Please design the piece that joins a tyre to a gearmotor's shaft on a small, fast robot car. We need 1,000 a year.

All distances are from the gearbox's front face. The shaft is 3 mm across and ends at 12 mm, with a 0.3 mm chamfer. Its last 8.5 mm has a flat, 2.5 mm over the flat. A fixed steel plate covers the gearbox face up to 1.5 mm. On it stand two screw heads, 3.2 mm across, 10 mm apart about the shaft, reaching to 2.8 mm. Nothing that turns may touch them.

The soft silicone tyre is 14 mm wide with a 15.5 mm bore, and wants 5 to 8 % of stretch. It must not creep inward.

Worst loads: 32 mN m at motor stall and 17 N across the shaft. Speed up to 2,500 rpm. Pupils fit it without a gauge and take it off again with a hex key.

A round part that must run true at 2,500 rpm is turned, here from 6061-T6 aluminium.

The barrel is 16.5 mm across, which stretches the tyre by 6.5 %, and it is knurled for grip. A flange 19 mm across and 0.8 mm thick stops the tyre on the inner side.

The shaft's seat is reamed to 3.02 mm and ends in a step, 9.5 mm from the inner face. Pushed home on the shaft's tip, the hub stands 1 mm off the steel plate by itself. The screw heads are taller than that gap, so a recess 14 mm across and 1.3 mm deep gives them 1 mm of air endwise and 0.4 mm around.

An M3 set screw, 5.4 mm from the inner face, meets the middle of the flat. Its flat end is 2 mm across, so at stall its edge carries about 32 / 1 = 32 N. Its hole passes through one wall only, so the shaft lies against a whole seat opposite. A 6 mm long screw sinks below the barrel, under the tyre.

CAD program (FreeCAD, mm):

```python
"""Wheel hub. z = 0 is the inner face; the recess clears the motor's screws. Pushed home on the shaft's tip, the hub stands HUB_GAP off the bracket.
The barrel is knurled to grip the tyre, and drawn plain"""

import FreeCAD as App
import Part
from FreeCAD import Vector

BRACKET_T = 1.5
MOTOR_FACE_X = 67.8
SHAFT_L = 12
HUB_GAP, HUB_L, HUB_D, HUB_END_HOLE, HUB_CHAMFER = 1, 16, 16.5, 2, 0.3
HUB_FLANGE_D, HUB_FLANGE_T, HUB_RECESS_D, HUB_RECESS_L = 19, 0.8, 14, 1.3
HUB_BORE, HUB_SEAT_D, HUB_SEAT_L = 3.02, 2.8, 0.2  # for the 3 mm motor shaft, whose tip bears on the floor of the seat
SET_SCREW_D = 3
SET_SCREW_Z = 5.4
SET_TAP_DEPTH = 8.1
HUB_X = MOTOR_FACE_X + BRACKET_T + HUB_GAP
HUB_SEAT_Z = MOTOR_FACE_X + SHAFT_L - HUB_X

# Half section as (radius, z), from the flange up the outside and back down the bore
section = [
    (HUB_FLANGE_D / 2, 0),
    (HUB_FLANGE_D / 2, HUB_FLANGE_T),
    (HUB_D / 2, HUB_FLANGE_T),
    (HUB_D / 2, HUB_L - HUB_CHAMFER),
    (HUB_D / 2 - HUB_CHAMFER, HUB_L),
    (HUB_END_HOLE / 2 + HUB_CHAMFER, HUB_L),
    (HUB_END_HOLE / 2, HUB_L - HUB_CHAMFER),
    (HUB_END_HOLE / 2, HUB_SEAT_Z),
    (HUB_SEAT_D / 2, HUB_SEAT_Z),
    (HUB_SEAT_D / 2, HUB_SEAT_Z - HUB_SEAT_L),
    (HUB_BORE / 2, HUB_SEAT_Z - HUB_SEAT_L),
    (HUB_BORE / 2, HUB_RECESS_L + HUB_CHAMFER),
    (HUB_BORE / 2 + HUB_CHAMFER, HUB_RECESS_L),
    (HUB_RECESS_D / 2, HUB_RECESS_L),
    (HUB_RECESS_D / 2, 0),
]
points = [Vector(r, 0, z) for r, z in section]
profile = Part.Face(Part.makePolygon(points + points[:1]))
hub = profile.revolve(Vector(0, 0, 0), Vector(0, 0, 1), 360)

# The set screw's hole starts clear of the barrel; its depth counts from the barrel's surface
clear = 1
set_screw = Part.makeCylinder(SET_SCREW_D / 2, SET_TAP_DEPTH + clear, Vector(0, -HUB_D / 2 - clear, SET_SCREW_Z), Vector(0, 1, 0))
hub = hub.cut(set_screw)

result = hub
Part.show(result)
```
